Fine sanding dust must be kept out of a rocker switch at the nose of a hand sander, while a thumb still tips it through this cover and can see and feel which end is on. Heights are from the panel on which the switch sits. Its rim is 21 × 15 mm and 2 mm high; 6 mm either side of the middle, the rocker's face stands at 4.5 mm when up and 2.3 mm when down. The housing closes round the cover in two halves, leaving an opening of 25.4 × 16.8 mm with 3.5 mm corners, and against the panel a pocket of 31.4 × 10.2 mm, 1.2 mm high. The housing's face is about 9.5 mm up. Indoor use to 40 °C, 100,000 a year.

The cover has to seal and flex, so it is silicone, pressed from a charge. The cavity is a little wider than the foot's opening, and the soft rubber strips off the core.

The foot is 26 × 17.4 mm, 0.3 mm larger than the opening on every side, so closing the housing squeezes it tight round the switch's rim. A flange of 31 × 10 mm, 1.5 mm thick, is trapped in the 1.2 mm pocket and keeps the cover from being pulled out.

The side walls are 1.1 mm thick, to give easily. Inside, two prods 12 mm apart end 5.2 mm above the panel, about 0.2 mm clear of the raised rocker, so they do not hold it half way. A thumb then moves one by up to 2.9 mm.

The domed top stands 10.4 mm high, with a crease between its two ends. A raised bar marks on and a raised ring marks off.

CAD program (CadQuery, mm):

```python
"""Switch boot."""

import cadquery as cq

SWITCH_RIM = (21, 15, 2)
BOOT = (26, 17.4, 10.5)
BOOT_CORNER = 3.5
BOOT_WALL = 1.1
BOOT_ARC = 32
BOOT_TAB = (31, 10, 1.5)
UP = (True, True, False)


def boot_form(depth):
    barrel = (
        cq.Workplane("XZ", origin=(0, 0, BOOT[2] - BOOT_ARC - 0.1))
        .circle(BOOT_ARC - 1.5 * depth)
        .extrude(BOOT[1], both=True)
    )
    form = (
        cq.Workplane("XY")
        .box(BOOT[0] - 2 * depth, BOOT[1] - 2 * depth, BOOT[2], centered=UP)
        .edges("|Z")
        .fillet(BOOT_CORNER - depth)
        .intersect(barrel)
    )
    if not depth:
        form = form.faces(">Z").edges().fillet(1.2)
    return form


boot = boot_form(0).union(cq.Workplane("XY").box(*BOOT_TAB, centered=UP))
cavity = boot_form(BOOT_WALL).cut(
    cq.Workplane("XY").box(BOOT[0], BOOT[1], SWITCH_RIM[2], centered=UP)
)
boot = boot.cut(cavity)

# the shells squeeze this foot onto the switch's rim
boot = boot.cut(cq.Workplane("XY").box(*SWITCH_RIM, centered=UP).edges("|Z").fillet(1))

for x in (6, -6):  # these tip the rocker
    boot = boot.union(
        cq.Workplane(obj=cq.Solid.makeCone(1.2, 1.5, 3.5, cq.Vector(x, 0, 5.2)))
    )

# the crease between off and on
boot = boot.cut(
    cq.Workplane("XY", origin=(0, 0, BOOT[2] - 0.6)).box(1, BOOT[1] - 4, 1, centered=UP)
)

for side, mark in ((1, "on"), (-1, "off")):
    sketch = cq.Workplane("XY", origin=(0, 0, BOOT_ARC - 0.7))
    if mark == "on":
        sketch = sketch.rect(1.2, 9)
    else:
        sketch = sketch.ellipse(2.8, 4.5).ellipse(1.7, 3.4)
    boot = boot.union(
        sketch.extrude(1)
        .rotate((0, 0, 0), (0, 1, 0), side * 12)
        .translate((0, 0, BOOT[2] - BOOT_ARC))
    )

result = boot
```
